The right side of a robot's upper arm is open for a belt drive and needs a cover. Datum is the shoulder axis and the arm's middle plane: x forward, z up the arm.

The cover's rim lies 95 mm from the middle plane, on a gasket squeezed to 1.3 mm. The casting's outline there runs from x = -80 to 8 at z 222, -76 to 13 at z 270, -71 to 25 at z 310 and -64 to 43 at z 355. It ends in a radius of 56 to 58 mm about (0, 400) and rounds off below at z 184. M4 threads are at (36, 355), (12, 290), (1, 228), (-4, 201), (-60, 192), (-69, 274), (-62, 322) and (-54, 370).

Two 43 mm pulleys turn about (-39, 234.5) and (0, 400); their screw heads reach 119.8 mm from the middle plane. Nothing may pass 140. Coolant splashes it. 400 a year.

The depth comes from the screw heads at 119.8 mm. With a 3 mm wall and the outer face at 124, the inside is at 121 and clears them by 1.2. That also stays well inside 140.

The shape carries on the casting's outline and rounds over at the edge, so coolant runs off and the rims match. A curved shell with a flat rim and eight sunk screw seats suits injection moulding; formed sheet would need the seats added. ABS is tough and can be moulded in its final colour, so it isn't painted.

Each screw sits in a notch open to the side, with its seat only 2.7 mm above the rim. An ordinary short M4 then does, and the screw doesn't pull on a tall plastic post. The holes are 5.6 mm, to take steel sleeves 4 mm long: 2.7 of ABS and 1.3 of gasket. The sleeves carry the screws' load, so the plastic can't creep. The notches flare by 1° to leave the mould.

The part in CadQuery (millimetres):

```python
"""Right arm cover."""

import cadquery as cq
from math import cos, hypot, radians, sin, sqrt, tan

ARM_LENGTH = 400
DRAFT = 1.3
LEAN = tan(radians(DRAFT))
CAST_FILLET = 4
CAP = "ISO4762"
HEADS = {CAP: {4: (7, 4, 3)}}  # across, high, key
ARM = ((35, -80, 68, 47, 7, 7), (72, -80, 44, 47, 9, 9), (120, -82, 25, 47, 10, 10), (148, -84, 18, 47, 12, 10),
       (164, -85, 15, 52, 26, 15), (176, -86, 13, 68, 38, 31), (184, -86, 12, 95, 40, 55), (196, -85, 11, 117, 38, 60),
       (222, -82, 10, 124, 26, 36), (270, -78, 15, 124, 24, 30), (310, -73, 27, 124, 24, 30), (355, -66, 45, 124, 24, 30))
HUB_R, HUB_W, HUB_EDGE, POD_R = 79, 47, 6, 58
ARM_SPLIT = 95
ARM_NOTCHES = [(36, 355, -20), (12, 290, -16), (1, 228, -4), (-4, 201, -21), (-60, 192, 255), (-69, 274, 172), (-62, 322, 171), (-54, 370, 171)]
COVER_WALL = 3
COVER_SEAT = 2.7
LIMITER = {4: (4.3, 5.6)}  # steel sleeves in the covers take the screws' load and set the gaskets' squeeze: bore, outside


def lug(x, y, z, angle, r, height, reach=20, flare=1):
    """A round-nosed boss or notch: it rises along -Y, runs out toward the wall, and widens by flare degrees."""
    plane = cq.Plane(origin=(x, y, z), xDir=(cos(radians(angle)), 0, sin(radians(angle))), normal=(0, -1, 0))

    def nose(h):
        q = r + h * tan(radians(flare))
        return (
            cq.Workplane(plane)
            .workplane(offset=h)
            .moveTo(0, q)
            .threePointArc((-q, 0), (0, -q))
            .lineTo(reach + q, -q)
            .lineTo(reach + q, q)
            .close()
            .val()
        )

    return cq.Workplane(obj=cq.Solid.makeLoft([nose(0), nose(height)], True))


def barrel(s, u, radius, w, e, h, way):
    """Rows that close a body with a barrel about the joint axis at (s, u); its edge is rounded e deep and h wide."""
    rows = []
    for angle in (0, 15, 30, 42, 52, 61, 69, 76, 82):
        rise, half = radius * sin(radians(angle)), radius * cos(radians(angle))
        left = sqrt(1 - max((rise - radius + e) / e, 0) ** 2)
        share = e / radius + (0.9 - e / radius) * min(rise / (radius - e / 2), 1) ** 3
        rows.append((s + way * rise, u - half, u + half, w - h + h * left, share * half, h * left))
    return rows[::way]


def spacing(rows):
    """The distances from row to row."""
    return [hypot(b[0] - a[0], max(abs(v - u) for u, v in zip(a[1:4], b[1:4]))) for a, b in zip(rows, rows[1:])]


def even(rows, count):
    """Rows at even steps, on curves that pass through the given ones and never overshoot them."""
    steps = spacing(rows)
    rates = [[(v - u) / h for u, v in zip(a, b)] for a, b, h in zip(rows, rows[1:], steps)]
    slopes = [rates[0], *([2 * p * q / (p + q) if p * q > 0 else 0 for p, q in zip(a, b)] for a, b in zip(rates, rates[1:])), rates[-1]]
    out = []
    for i in range(count):
        s, k = i * sum(steps) / (count - 1), 0
        while k < len(steps) - 1 and s > steps[k]:
            s, k = s - steps[k], k + 1
        t, h = s / steps[k], steps[k]
        out.append(tuple((1 + 2 * t) * (1 - t) ** 2 * a + t * (1 - t) ** 2 * h * p + t * t * (3 - 2 * t) * b + t * t * (t - 1) * h * q
                         for a, b, p, q in zip(rows[k], rows[k + 1], slopes[k], slopes[k + 1])))
    return out


def hollow(rows, wall):
    """The rows of the room that lies one wall inside."""
    first, last, out = rows[0][0] + wall, rows[-1][0] - wall, []
    for row in rows:
        s = first + (row[0] - rows[0][0]) * (last - first) / (rows[-1][0] - rows[0][0])
        near = [(r, sqrt(max(wall ** 2 - (r[0] - s) ** 2, 0))) for r in rows if abs(r[0] - s) <= wall + 0.01]
        u0, u1, w = max(r[1] + d for r, d in near), min(r[2] - d for r, d in near), min(r[3] - d for r, d in near)
        here = min(rows, key=lambda r: abs(r[0] - s))
        out.append((s, u0, u1, w, *(max(c - wall, CAST_FILLET) for c in here[4:])))
    return out[::10]


def outline(s, u0, u1, w, e, h):
    """One section at height s: u0 to u1 deep and 2 w wide, with elliptic corners; both halves lean in from the parting."""
    e, h = e * min(0.96 * (u1 - u0) / (2 * e), 1), min(h, 0.96 * w)
    k, quarters, edges = 0.5523, [], []
    k_e, k_h = k - 0.03 * (2 * e / (u1 - u0)) ** 4, k - 0.02 * (h / w) ** 4
    for u, way in ((u0, 1), (u1, -1)):
        rise = [(u + way * LEAN * y, y) for y in (0, w - h, w - h + k_h * h)]
        quarters.append([*rise, (u + way * (e - k_e * (e - LEAN * (w - h))), w), (u + way * e, w)])
    half = quarters[0] + quarters[1][::-1]
    for side in (1, -1):
        p = [cq.Vector(u, side * y, s) for u, y in half[::side]]
        edges += [cq.Edge.makeBezier(p[a:b]) for a, b in ((0, 2), (1, 5), (4, 6), (5, 9), (8, 10))]
    return cq.Wire.assembleEdges(edges)


def body(rows, wall=0):
    """A smooth solid through the rows, along Z; with a wall, the room inside it."""
    if wall:
        rows = hollow(even(rows, 601), wall)
    count = min(max(round(sum(spacing(rows)) / 11), 16), 56)
    return cq.Workplane(obj=cq.Solid.makeLoft([outline(*r) for r in even(rows, count)]))


def beyond(y):
    """The space to the right of a seam at y."""
    return cq.Workplane("XZ", origin=(0, y, 0)).rect(1000, 1200).extrude(200)


ARM_ROWS = (*barrel(0, 0, HUB_R, HUB_W, HUB_EDGE, HUB_EDGE, -1), *ARM, *barrel(ARM_LENGTH, 0, POD_R, *ARM[-1][3:], 1))

# what the arm's skin has beyond the seam, with a notch and a seat for each screw
notch_r = HEADS[CAP][4][0] / 2 + 0.6
skin = body(ARM_ROWS).intersect(beyond(-ARM_SPLIT))
room = body(ARM_ROWS, COVER_WALL).intersect(beyond(-ARM_SPLIT + 1))
for x, z, angle in ARM_NOTCHES:
    room = room.cut(lug(x, -ARM_SPLIT + 2, z, angle, notch_r + COVER_WALL - 0.7, 36))

piece = skin.cut(room)
for x, z, angle in ARM_NOTCHES:
    piece = piece.cut(lug(x, -ARM_SPLIT - COVER_SEAT, z, angle, notch_r, 36))

sleeves = (
    cq.Workplane("XZ", origin=(0, -ARM_SPLIT + 1, 0))
    .pushPoints([(x, z) for x, z, angle in ARM_NOTCHES])
    .circle(LIMITER[4][1] / 2)
    .extrude(COVER_SEAT + 2)
)

result = piece.cut(sleeves)
```
